The base joins the two uprights of a hand-cranked sausage stuffer and stands on a butcher's bench. Positions are from the machine's centre, at bench level.

- Each upright has a flat foot, bolted down with two M8 bolts at 118 mm to the side and 51 mm to front and rear. The bolts reach 14 mm below the base's top face.
- Two 1 mm angle rails, 320 mm long, run across under the front and rear. Their upright legs stand at 110 mm and are 23 mm high; their feet lie on the bench and reach out to 160 mm. The base is joined to both.
- A 200 N push on the crank, 670 mm up, pulls on each bolt with about 650 N.
- Meat juice and salt water run over it, and it is wiped daily.
- 2,000 a year.

Salt water and daily wiping call for 304 stainless. At 2,000 a year I laser cut a blank and bend it on the brake, with no press tool.

The sheet is 2 mm thick, to take the pull of the foot bolts. Its deck lies on the rails' legs, with its top 25 mm above the bench, so the bolt ends stay 11 mm clear of it. At front and rear the deck runs on past the legs to 115 mm, then slopes down at 32 degrees and ends in a flat lip about 10 mm wide. The lip lies on the rail's foot, which gives a seam to weld. Slope and rail together stiffen each edge, and a cloth runs straight off the slope.

That makes four bends, all parallel, with an inside radius of 2 mm, equal to the sheet. The four 9 mm holes give the M8 bolts 0.5 mm of play all round, for the errors of two bent uprights.

The part in OpenSCAD (millimetres):

```openscad
// Base.

$fn = 96;
eps = 0.01;

BASE_T = 2; // sheet
BASE_R = 2; // inside bend radius
BASE_W = 320;
BASE_D = 320;
BASE_H = 25;
DECK_Y = 115; // where the skirts begin
SKIRT_ANGLE = 32; // and their slope
RAIL_T = 1;
FOOT_BOLT_X = 118;
FOOT_BOLT_Y = 51;
M8_CLEAR = 9;

// Points of an arc about c, from angle a to angle b.
function arc(c, r, a, b) =
    let (n = ceil($fn * abs(b - a) / 360))
    [for (i = [0:n]) let (t = a + (b - a) * i / n) c + r * [cos(t), sin(t)]];

// The section of the sheet, y to the right and z up.
module base_outline() {
    deck = BASE_H - BASE_T / 2;
    lip = RAIL_T + BASE_T / 2;
    lip_y = DECK_Y + (deck - lip) / tan(SKIRT_ANGLE);

    // centres of the bends
    setback = (BASE_R + BASE_T / 2) * tan(SKIRT_ANGLE / 2);
    deck_bend = [DECK_Y - setback, BASE_H - BASE_T - BASE_R];
    lip_bend = [lip_y + setback, RAIL_T + BASE_T + BASE_R];

    rear = concat(
        arc(deck_bend, BASE_R + BASE_T, 90, 90 - SKIRT_ANGLE),
        arc(lip_bend, BASE_R, 270 - SKIRT_ANGLE, 270),
        [[BASE_D / 2, RAIL_T + BASE_T], [BASE_D / 2, RAIL_T]],
        arc(lip_bend, BASE_R + BASE_T, 270, 270 - SKIRT_ANGLE),
        arc(deck_bend, BASE_R, 90 - SKIRT_ANGLE, 90)
    );
    front = [for (i = [len(rear) - 1:-1:0]) [-rear[i][0], rear[i][1]]];

    polygon(concat(rear, front));
}

module base() {
    difference() {
        rotate([90, 0, 90])
            linear_extrude(height = BASE_W, center = true)
                base_outline();

        for (x = [-FOOT_BOLT_X, FOOT_BOLT_X], y = [-FOOT_BOLT_Y, FOOT_BOLT_Y])
            translate([x, y, BASE_H - BASE_T - eps])
                cylinder(d = M8_CLEAR, h = BASE_T + 2 * eps);
    }
}

base();
```
